- The shaft on which a water-lance head swings from side to side.
- Datum: the rear face of the head's back plate; distances run rearward.
- The back plate is 15 thick, with a 25 bore and four countersunk M8 x 25 screws on a 52 circle, put in from the front.
- Two bearings, 25 × 52 × 15, fill a fixed housing from 17 to 102. A spacer keeps their inner rings apart.
- The housing's screw heads leave a circle of 77 free around the shaft.
- At the rear an M10 screw with a 3 mm washer clamps the inner rings and carries an encoder's magnet.
- Loads: 2,500 N across the shaft, 47 ahead of the datum; 3 kN more at 11 behind it if the swing cylinder stalls.
- Spray. Thirty a year.

Bending is greatest at the front bearing's middle, 24.5 mm behind the datum. The jet gives 2,500 × 71.5 = 179 Nm there and a stalled cylinder 40 Nm more. On the 25 mm diameter that is about 143 MPa, well within heat-treated 42CrMo4.

The shaft and its flange are one turned piece, so no joint lies in the bent section. The flange is 70 mm across, inside the free circle, and 13 mm thick, since the M8 screws reach 10 mm into it. A 10 mm spigot, 0.05 mm under size, centres the back plate.

Behind the flange a 32 mm collar, 4 mm long, bears on the front inner ring only and keeps the flange off the housing. The rear end stops 0.3 mm short of the bearing's face, so the washer clamps the rings and not the shaft. The M10 thread there is 20 mm deep. The shaft is zinc-plated.

The part in CadQuery (millimetres):

```python
"""Lean shaft. z runs forward from the rear end of the bearings' housing (HUB); the brief's datum lies at z = 102."""

import cadquery as cq

PITCH = {3: 0.5, 4: 0.7, 5: 0.8, 6: 1, 8: 1.25, 10: 1.5, 12: 1.75, 16: 2}

LEAN_BEARING = (25, 52, 15)
HUB_L = 85
HUB_REAR = -676
SHAFT_BOLTS = 52
SHAFT_FLANGE_D = 70
SHAFT_FLANGE_T = 13
BACK_Y = -778


def blind_taps(part, m, plane, depth, run=3):
    """A blind thread, and the tap drill's run beyond it, in pitches."""
    return (
        part.copyWorkplane(plane)
        .circle(m / 2)
        .cutBlind(depth)
        .copyWorkplane(plane)
        .circle(round(m - PITCH[m] + 0.01, 1) / 2)
        .cutBlind(depth + run * PITCH[m])
    )


def turned(profile):
    """A profile of (diameter, z), revolved about z."""
    return cq.Workplane("XZ").polyline([(d / 2, z) for d, z in profile]).close().revolve(360, (0, 0, 0), (0, 1, 0))


d, face = LEAN_BEARING[0], HUB_REAR - BACK_Y
part = turned([(0, 0.3), (d - 1, 0.3), (d, 0.8), (d, HUB_L), (32, HUB_L), (32, face - SHAFT_FLANGE_T), (SHAFT_FLANGE_D, face - SHAFT_FLANGE_T), (SHAFT_FLANGE_D, face),
               (d - 0.05, face), (d - 0.05, face + 9), (d - 2.05, face + 10), (0, face + 10)])
part = (
    part.copyWorkplane(cq.Workplane("XY", origin=(0, 0, face)))
    .polarArray(SHAFT_BOLTS / 2, 45, 360, 4)
    .circle(8 / 2)
    .cutBlind(-SHAFT_FLANGE_T)
)
part = blind_taps(part, 10, cq.Workplane("XY", origin=(0, 0, 0.3)), 20)

result = part
```
